Please design the right half of a walking trainer's low front hoop. It joins the right front post to a front castor and to the left half.

Datum: the floor under the post's axis.
- Post: a 25 mm square sleeve stands in its upper end, from 352 mm height down to 274.
- Castor: a 24 mm boss is welded underneath, 215 mm forward, with its top at 198 mm height. Its wheel pushes up with 700 N, up to 255 mm forward.
- Left half: a 46 × 26 mm flat oval coupler, long side fore and aft, centred 305 mm forward and 213 mm up. It slides in from the left to 185 mm from the datum and draws out by 140 mm when the frame is widened. A 6 mm pin locks it from behind, 370 mm across.

The other half's tube starts 427 mm across. Indoor use; 100 a year.

One tube can do all three jobs if its bore suits both the sleeve and the coupler. A 50 × 30 flat oval with a 1.8 mm wall has a bore of 46.4 × 26.4. That gives the coupler 0.2 mm a side and lets the 25 mm square sleeve in.

I bend it over a mandrel from S355. The upright bend goes the easy way, over the 30 mm side, at 60 mm radius, and it starts just below the sleeve's foot. The bend in plan goes over the 50 mm side and gets 90 mm. It ends well short of the coupler.

The castor's 700 N acts up to 255 mm from the post: 179 N m over 2,017 mm³ is 89 MPa, far below yield.

The tube ends 393 mm across, so the coupler sits 208 mm deep and still 68 mm deep at full width. The pin gets a 6.2 mm hole, drilled in a jig.

The part in FreeCAD (millimetres):

```python
"""Base tube right.

In the finished part z = 0 is the floor and the post's axis stands at x = 325, y = 190. Forward is +y, and the left half lies toward -x.
"""

import FreeCAD as App
import Part
from FreeCAD import Vector

BASE_OVAL = dict(w=30, h=50, wall=1.8, r=14.5)
POST_X, POST_Y = 325, 190
PIN_HOLE = 6.2
BASE_Z, BASE_TOP, BASE_FRONT, BASE_ENDS = 213, 352, 495, (102, 68)
BASE_RADII = (60, 90)
COUPLER_PIN_X = 45

X, Y, Z = Vector(1, 0, 0), Vector(0, 1, 0), Vector(0, 0, 1)


def rounded_rectangle(w, h, r):
    """A face centred on the origin, with w along x and h along y."""
    x, y = w / 2, h / 2
    return Part.Face(Part.Wire([
        Part.makeLine(Vector(r - x, -y, 0), Vector(x - r, -y, 0)),
        Part.makeCircle(r, Vector(x - r, r - y, 0), Z, 270, 360),
        Part.makeLine(Vector(x, r - y, 0), Vector(x, y - r, 0)),
        Part.makeCircle(r, Vector(x - r, y - r, 0), Z, 0, 90),
        Part.makeLine(Vector(x - r, y, 0), Vector(r - x, y, 0)),
        Part.makeCircle(r, Vector(r - x, y - r, 0), Z, 90, 180),
        Part.makeLine(Vector(-x, y - r, 0), Vector(-x, r - y, 0)),
        Part.makeCircle(r, Vector(r - x, r - y, 0), Z, 180, 270),
    ]))


def section(stock):
    w, h, r, wall = stock["w"], stock["h"], stock["r"], stock["wall"]
    return rounded_rectangle(w, h, r).cut(rounded_rectangle(w - 2 * wall, h - 2 * wall, r - wall)).Faces[0]


# Down from the post, with the section's long side along x
low, side = BASE_RADII
face = section(BASE_OVAL)
face.Placement = App.Placement(Vector(POST_X, POST_Y, BASE_TOP), App.Rotation(Vector(1, 1, 0), 180))
down = Vector(0, 0, BASE_Z + low - BASE_TOP)
leg = face.extrude(down)

# Bend forward
face = face.translated(down)
centre = Vector(POST_X, POST_Y + low, BASE_Z + low)
low_bend = face.revolve(centre, X, 90)

# Forward along the floor
face = face.rotated(centre, X, 90)
forward = Vector(0, BASE_FRONT - side - POST_Y - low, 0)
rail = face.extrude(forward)

# Bend inward
face = face.translated(forward)
centre = Vector(POST_X - side, BASE_FRONT - side, BASE_Z)
side_bend = face.revolve(centre, Z, 90)

# Across the front
face = face.rotated(centre, Z, 90)
front = face.extrude(Vector(-BASE_ENDS[1] - POST_X + side, 0, 0))

tube = leg.multiFuse([low_bend, rail, side_bend, front]).removeSplitter()
pin = Part.makeCylinder(PIN_HOLE / 2, 60, Vector(-COUPLER_PIN_X, BASE_FRONT - 30, BASE_Z), Y)

result = tube.cut(pin)
Part.show(result)
```
